Later sensors should bolt on low at the back of the carrier without anyone drilling it. Please give the rear post a mounting rail for them. Heights are from the floor. The post is a 45 mm wide steel tube with a flat rear face. It stands at 283 mm on a cross tube whose rear face is flush with its own. The post has three M6 rivet nuts, flush with the face and open at their inner ends, on its centreline at 360, 690 and 1,020 mm, whose thread starts 6 mm inside the face and ends at 15. Above, a flange overhangs the rear face by 50 mm, with its underside at 1,151 mm. Stay at least 200 mm off the floor. The rest of the carrier uses slot-10 nuts, 20 mm long, so these should fit here too. Allow for 5 kg of equipment, rain and mud. No fastener may stick out of the mounting face. Two a year.

Slot-10 nuts call for a standard slotted profile, 45 x 45 mm in 6063, which also matches the post's width. It is bought by the length, sawn to 885 mm and left bare. Placed from 248 to 1,133 mm, it leaves 18 mm under the flange. Its lowest 35 mm lie on the cross tube, so the weld between that tube and the post must be flush behind the rail.

The fixing has to vanish into the profile. Three 6.6 mm holes go straight through the core, at 112, 442 and 772 mm from the lower end. An M6 cap head is 10 mm across and passes the 10.2 mm slot. It lands on the slot's floor, 12.5 mm deep, and so stays below the surface. From there to the post is 32.5 mm, so a 50 mm screw reaches 17.5 mm into the post and fills the whole thread.

The heads block the rear slot at three places, so nuts for the stretches between them must go in before the screws. So must those above the top screw, as a 20 mm nut can't enter through the 18 mm under the flange. Both side slots stay free over the full length, and take later nuts from below. Five kilograms is a light load for this section.

CAD program (FreeCAD, mm):

```python
"""Lower profile. z = 0 is its lower end, 248 mm above the floor; +x points to the post."""

import FreeCAD as App
import Part
from FreeCAD import Vector

RIGHT = Vector(1, 0, 0)
UP = Vector(0, 0, 1)
CLEAR = {3: 3.4, 4: 4.5, 5: 5.5, 6: 6.6, 8: 9, 20: 21}  # clearance holes, ISO 273
profile_w, profile_r, slot_w = 45, 3, 10.2
slot_lip, slot_room, slot_room_h, slot_floor, slot_depth, core_d, void_w, void_at = 4.5, 20, 5, 14, 12.5, 6.8, 8.5, 16.25
lower_profile_z, lower_profile_l, lower_bolt_zs = 248, 885, (360, 690, 1020)


def rounded_bar(width, radius, length):
    """A square bar along z, centred on the z axis, with rounded long edges."""
    bar = Part.makeBox(width, width, length, Vector(-width / 2, -width / 2, 0))
    return bar.makeFillet(radius, [e for e in bar.Edges if abs(e.Length - length) < 1e-6])


def profile_bar(length):
    face = profile_w / 2
    flank = [(face, slot_w / 2), (face - slot_lip, slot_w / 2), (face - slot_lip, slot_room / 2), (face - slot_lip - slot_room_h, slot_room / 2), (face - slot_depth, slot_floor / 2)]
    points = [Vector(x, y, 0) for x, y in flank + [(x, -y) for x, y in reversed(flank)]]
    slot = Part.Face(Part.makePolygon(points + points[:1])).extrude(UP * length)
    void = rounded_bar(void_w, profile_r / 2, length)

    cuts = [slot.rotated(Vector(0, 0, 0), UP, angle) for angle in (0, 90, 180, 270)]
    cuts += [void.translated(Vector(x, y, 0)) for x in (-void_at, void_at) for y in (-void_at, void_at)]
    cuts.append(Part.makeCylinder(core_d / 2, length))
    return rounded_bar(profile_w, profile_r, length).cut(cuts)


length = lower_profile_l
holes = [z - lower_profile_z for z in lower_bolt_zs]

profile = profile_bar(length)
for z in holes:
    profile = profile.cut(Part.makeCylinder(CLEAR[6] / 2, 2 * profile_w, Vector(-profile_w, 0, z), RIGHT))

result = profile
Part.show(result)
```
